This plate is the face of a sloping operator panel on a classroom trainer. Buyers fit their own controls, so it ships with openings only:

- a 4.3 inch screen, cut-out 119 x 93;
- two push buttons, 22.3 holes, with heads and nuts up to 30 across;
- a download socket, 17 hole, with two 3.2 holes 29 apart.

It slides in between two side bars. Their facing slots are 8.2 wide, with floors 213.5 apart, and the bars' faces are 195.5 apart. The bars are 119 long from the front corner. Each has a 4.5 cross hole 113.5 from that corner, and an M4 x 20 screw there reaches 8 mm past the slot's floor. Expect a 50 N push on a button. We make 120 a year for five years or more.

The edges must fill an 8.2 slot, but a solid 8 mm plate would be needlessly heavy. An extruded 6063 section gives 8 mm only at the ribs, with a 2.2 skin between them. The volume over five years justifies the die.

The plate is 213.5 x 118, so 9 mm sits in each slot. The rear rib holds an open screw port at 113.5. Its slit keeps the die solid instead of hollow, and the ends are tapped M4, 10 deep.

The screen window sits to the right and leaves the rear rib whole. The buttons stand at the left, 50 apart, one on each side of the middle rib, so 30 mm nuts seat on flat skin. Their heads just clear the side bar. The socket fits between buttons and window. All openings are milled from behind.

The model, in FreeCAD:

```python
"""Panel plate."""

import math

import FreeCAD as App
import Part
from FreeCAD import Vector

BAR_FLOOR = 6
PANEL_XS = (17.5, 243)
PLATE_L = PANEL_XS[1] - PANEL_XS[0] - 2 * BAR_FLOOR
PLATE_W, PLATE_T, PLATE_SKIN, PLATE_PORT, PORT_SLIT = 118, 8, 2.2, 113.5, 1.8
WINDOW, WINDOW_AT, WINDOW_R = (119, 93), (30, 58.5), 2.5  # for a 4.3 inch touch screen
BUTTON_D, BUTTONS = 22.3, ((-82, 34), (-82, 84))  # IEC 60947-5-1 push buttons, up to 50 deep behind the plate
SOCKET_D, SOCKET_AT, SOCKET_SCREW, SOCKET_SCREW_D = 17, (-52, 28), 14.5, 3.2  # download port
CORE = {3: 2.5, 4: 3.3, 5: 4.2, 6: 5, 8: 6.8}
TAP, TAP_DEPTH = 4, 10


def plate_section():
    t = PLATE_T / 2
    x = -PLATE_L / 2
    mid = PLATE_W / 2
    under = t - PLATE_SKIN
    port_r = CORE[TAP] / 2
    slit = PORT_SLIT / 2
    slit_top = -math.sqrt(port_r**2 - slit**2)
    block = 2 * PLATE_PORT - PLATE_W
    points = [
        (PLATE_PORT + slit, slit_top),
        (PLATE_PORT + slit, -t),
        (PLATE_W, -t),
        (PLATE_W, t),
        (mid + 4, t),
        (mid + 4, t - 2),
        (mid + 6, t - 2),
        (mid + 6, 2 - t),
        (mid - 6, 2 - t),
        (mid - 6, t - 2),
        (mid - 4, t - 2),
        (mid - 4, t),
        (0, t),
        (0, -t),
        (PLATE_SKIN, -t),
        (PLATE_SKIN, under),
        (mid - 8, under),
        (mid - 8, -t),
        (mid + 8, -t),
        (mid + 8, under),
        (block, under),
        (block, -t),
        (PLATE_PORT - slit, -t),
        (PLATE_PORT - slit, slit_top),
    ]
    points = [Vector(x, y, z) for y, z in points]
    outline = Part.makePolygon(points)
    port = Part.Arc(points[-1], Vector(x, PLATE_PORT, port_r), points[0])  # an open screw port needs no hollow die
    return Part.Face(Part.Wire(outline.Edges + [port.toShape()]))


def opening(place, d):
    return Part.makeCylinder(d / 2, 2 * PLATE_T, Vector(place[0], place[1], -PLATE_T))


SOCKET_SCREWS = [(SOCKET_AT[0], SOCKET_AT[1] + s * SOCKET_SCREW) for s in (-1, 1)]

plate = plate_section().extrude(Vector(PLATE_L, 0, 0))

window = Part.makeBox(
    WINDOW[0],
    WINDOW[1],
    2 * PLATE_T,
    Vector(WINDOW_AT[0] - WINDOW[0] / 2, WINDOW_AT[1] - WINDOW[1] / 2, -PLATE_T),
)
window = window.makeFillet(WINDOW_R, [e for e in window.Edges if e.BoundBox.ZLength > PLATE_T])

cuts = [window]
cuts += [opening(place, BUTTON_D) for place in BUTTONS]
cuts.append(opening(SOCKET_AT, SOCKET_D))
cuts += [opening(place, SOCKET_SCREW_D) for place in SOCKET_SCREWS]

# M4 threads in both ends of the screw port
cuts += [
    Part.makeCylinder(TAP / 2, TAP_DEPTH, Vector(x, PLATE_PORT, 0), Vector(-1, 0, 0))
    for x in (TAP_DEPTH - PLATE_L / 2, PLATE_L / 2)
]

for tool in cuts:
    plate = plate.cut(tool)

result = plate
Part.show(result)
```
